Two of these pieces, face to face, make a stop collar on the upright 48 mm tube of a trailer's jockey wheel. If the lever clamp just above is left loose, it settles on the collar, which must then hold 1,500 N along the tube by friction alone, without holes in the tube. The owner moves it now and then with ordinary spanners. Between the clamp and the top of the wound-in tyre there is about 130 mm of tube. The collar stays outdoors in salt spray, and at two per jack 120,000 pieces are needed a year.

At a friction of 0.15 on two faces, 1,500 N needs 1,500 / 0.3 = 5 kN of squeeze. Four M8 bolts give that with 1.25 kN each, well within a hand spanner's reach.

Each piece is a half-round shell with two flat flanges, formed from 3 mm mild steel S235 and zinc plated. Both halves are the same, so one tool makes them. The shells are closed to 47.92 mm, slightly under the tube, and 2 mm stays open between the flanges, so that the bolts squeeze the tube and not each other. Full M8 torque would bend the flanges shut, so the bolts are tightened moderately.

The saddle is 105 mm high and 113 mm wide, with corners of 8 mm radius. The 9 mm bolt holes are at 87 x 77 mm, which leaves room for wide washers beside the shell. There is also a 6.5 mm hole in the crown.

CAD program (OpenSCAD, mm):

```openscad
// Saddle.

$fn = 96;

TUBE_D = 48;
SEAT_D = TUBE_D - 0.08;
SADDLE_W = 113;
SADDLE_H = 105;
SADDLE_T = 3;
SADDLE_CORNER = 8;
CROWN_HOLE = 6.5;
BOLT_X = 87;
BOLT_Z = 77;
SADDLE_GAP = 2;
BOLT_HOLE = 9;

// The room between the two saddles or, with the sheet as skin, their outside.
module saddle_form(skin) {
    bend = 2 * SADDLE_T - skin;
    offset(r = -bend) offset(delta = bend) {
        square([SADDLE_W + 4 * SADDLE_T, SADDLE_GAP + 2 * skin], center = true);
        circle(d = SEAT_D + 2 * skin);
    }
}

module blank() {
    rotate([90, 0, 0])
        linear_extrude(TUBE_D)
            difference() {
                offset(r = SADDLE_CORNER) offset(delta = -SADDLE_CORNER)
                    square([SADDLE_W, SADDLE_H], center = true);
                circle(d = CROWN_HOLE);
                for (x = [-1, 1], z = [-1, 1])
                    translate([x * BOLT_X / 2, z * BOLT_Z / 2])
                        circle(d = BOLT_HOLE);
            }
}

module saddle() {
    intersection() {
        linear_extrude(SADDLE_H + 4 * SADDLE_T, center = true)
            difference() {
                saddle_form(SADDLE_T);
                saddle_form(0);
            }
        blank();
    }
}

saddle();
```
